A spur gear pair turns a robot's gripping frame. This part encloses the gears, holds the motor and carries the output shaft's second bearing. Positions are from the shaft's axis, y towards the motor; depths are from the flat drive plate that it closes against.

1. The drive plate has M4 threads at (±27, 28) and (±28, −30), and 4 mm m6 dowels, 6 mm proud, at (±26, 56), each placed within a circle of 0.02 mm.
2. The bearing is 30 × 42 × 7 mm and begins at 18 mm depth. The shaft's end, with a 34 mm retaining ring, passes on outward.
3. The wheel is 63 mm across its teeth and needs the full 18 mm.
4. The motor sits at y 45: 25 mm pilot, four M4 threads on a 35 mm circle. Its pinion, 33 mm across, lies between 3 and 14.5 mm depth.
5. The bearing takes up to 1.4 kN; the teeth push with 730 N.

Forty a year.

Gear centres and bearing line both depend on this part, so I mill it from solid 6061-T6. Pocket, bearing seat, the motor's pilot bore and dowel holes are cut in one set-up.

The case is 76 × 108 mm and 28 mm deep: 18 mm of pocket and a 10 mm floor. The pocket is two overlapping circles. One leaves 2 mm around the wheel; the other gives room for the motor's screw heads. The thinnest outer wall, at the motor end, is 3 mm.

The floor holds the bearing in a seat 7 mm deep. Behind it, a 39 mm bore leaves a 1.5 mm shoulder and lets the retaining ring through. At 1.4 kN the seat carries 1,400 / (42 × 7) = 5 MPa.

The motor's screws go in from inside, before the pinion. Low heads, 2.2 mm high, fit into the 3.5 mm under it. The dowel hole at (26, 56) is reamed to 4.02 mm; the one at (−26, 56) is a slot along x, milled 4.02 mm wide and 4.5 mm long. On two round holes the case might jam. An m6 dowel can measure 4.012 mm, so the spacings of holes and dowels could differ by only 0.008 mm; with each hole and each dowel placed within a circle of 0.02 mm, they can differ by 0.04 mm. The slot leaves its dowel 0.24 mm each way.

The model, in build123d:

```python
"""Gear case."""

import math
from collections import namedtuple
from build123d import *

X, Y, Z = Vector(1, 0, 0), Vector(0, 1, 0), Vector(0, 0, 1)
CUT = Mode.SUBTRACT
CLEARANCE = {3: 3.4, 4: 4.5, 5: 5.5, 6: 6.6, 8: 9}
HEAD_D = {3: 5.5, 4: 7, 5: 8.5, 6: 10, 8: 13}
DRILL_POINT = 118
LEAD_IN = 0.5
M7 = -0.01
B6806 = (30, 42, 7)
MODULE = 1.5
WHEEL_TEETH = 40
PINION_TEETH = 20
GEAR_CENTRES = MODULE * (WHEEL_TEETH + PINION_TEETH) / 2
CASE_H = 28
CASE_ROOM = 18
CASE_SCREWS, CASE_DOWELS = [(27, 28), (-27, 28), (28, -30), (-28, -30)], [(26, 56), (-26, 56)]
CASE_DOWEL_HOLE, CASE_DOWEL_SLOT, CASE_DOWEL_DEEP = 4.02, 4.5, 7  # the slot is as wide as the hole, both H7
FRAME_MOTOR_PCD = 35
FRAME_PILOT = 25
Drilling = namedtuple("Drilling", "kind at along d depth blind pitch sink counterbore screw", defaults=(False, 0, 0, None, 0))


def at(origin, z=Z, x=None):
    """A place whose z points along z."""
    return Location(Plane(origin, x_dir=x or (Y if abs(z.X) > 0.9 else X), z_dir=z))


def circle_of(count, pcd, z=0, start=45, y=0):
    turns = [math.radians(start + 360 * k / count) for k in range(count)]
    return [(pcd / 2 * math.cos(a), y + pcd / 2 * math.sin(a), z) for a in turns]


def clear(points, along, m, depth, counterbore=0, sunk=False):
    """Clearance holes for screws of size m, entered from the side of the head."""
    recess = (math.ceil(HEAD_D[m] + 1), counterbore) if counterbore else None
    return [Drilling("drill", Vector(p), along, CLEARANCE[m], depth, sink=2.24 * m * sunk, counterbore=recess, screw=m) for p in points]


def reamed(points, along, d, depth, blind=False, tight=False):
    """H7 with a lead-in; a tight one grips an m6 dowel."""
    return [Drilling("ream", Vector(p), along, d - tight * (0.02 if d < 8 else 0.03), depth, blind, sink=d + 0.8) for p in points]


def seat(point, along, d, depth, blind=False):
    """A bored seat with a lead-in; the bearing's is M7, the motor pilot's H7."""
    return [Drilling("bore", Vector(point), along, d, depth, blind, sink=d + 2 * LEAD_IN)]


def pilot(hole):
    """Diameter and full depth of the drill that goes first."""
    if hole.kind == "tap":
        return round(hole.d - hole.pitch + 0.01, 1), hole.depth + 3 * hole.pitch * hole.blind
    if hole.kind == "ream":
        return round(hole.d) - (0.2 if hole.d > 6 else 0.1), hole.depth + hole.blind
    return hole.d, hole.depth


def point_length(d):
    return d / 2 / math.tan(math.radians(DRILL_POINT / 2))


def half_section(profile):
    """The sketch of a round piece from (diameter, z) corners."""
    return Face(Wire.make_polygon([(d / 2, 0, z) for d, z in profile]))


def drill(holes):
    """Cuts holes into the part being built."""
    cutters = []
    for h in holes:
        rim = [(h.d, 0)]
        if h.sink:
            rim = [(h.sink, 0), (h.d, (h.sink - h.d) / 2)]
        if h.counterbore:
            rim = [(h.counterbore[0], 0), h.counterbore, (h.d, h.counterbore[1])]
        floor = [(0, h.depth)]
        if h.blind and h.kind != "bore":
            d, depth = pilot(h)
            floor = [(d, h.depth), (d, depth)] * (d < h.d) + [(0, depth + point_length(d))]
        cutters.append(at(h.at, h.along) * Solid.revolve(half_section([(0, 0), *rim, (h.d, h.depth), *floor]), 360, Axis.Z))
    add(cutters, mode=CUT)


CASE_FLOOR = CASE_H - CASE_ROOM
CASE_BOLTS = clear([(x, y, -CASE_H) for x, y in CASE_SCREWS], Z, 4, CASE_H)
CASE_MOTOR_SCREWS = clear(circle_of(4, FRAME_MOTOR_PCD, -CASE_ROOM, y=GEAR_CENTRES), -Z, 4, CASE_FLOOR)
GEAR_CASE_HOLES = (seat((0, 0, -CASE_ROOM), -Z, B6806[1] + M7, B6806[2], True) + seat((0, 0, -CASE_H), Z, 39, CASE_FLOOR - B6806[2])
                   + seat((0, GEAR_CENTRES, -CASE_H), Z, FRAME_PILOT, CASE_FLOOR) + CASE_BOLTS + CASE_MOTOR_SCREWS
                   + reamed([(*CASE_DOWELS[0], 0)], -Z, CASE_DOWEL_HOLE, CASE_DOWEL_DEEP, True))

with BuildPart() as part:
    with BuildSketch() as plan:
        Polygon((-38, -38), (38, -38), (38, GEAR_CENTRES + 25), (-38, GEAR_CENTRES + 25), align=None)
        fillet(plan.vertices().group_by(Axis.Y)[-1], 22)
        fillet(plan.vertices().group_by(Axis.Y)[0], 6)
    extrude(amount=-CASE_H)
    with BuildSketch():
        Circle(MODULE * (WHEEL_TEETH / 2 + 1) + 2)
        with Locations((0, GEAR_CENTRES)):
            Circle(FRAME_MOTOR_PCD / 2 + 4.5)
    extrude(amount=-CASE_ROOM, mode=CUT)
    with BuildSketch():  # the second dowel's slot points at the first
        with Locations(CASE_DOWELS[1]):
            SlotOverall(CASE_DOWEL_SLOT, CASE_DOWEL_HOLE)
    extrude(amount=-CASE_DOWEL_DEEP, mode=CUT)
    chamfer(part.edges(Select.LAST).group_by(Axis.Z)[-1], 0.4)  # the same lead-in as the reamed hole's
    drill(GEAR_CASE_HOLES[:1])
    drill(GEAR_CASE_HOLES[1:])

result = part.part
```
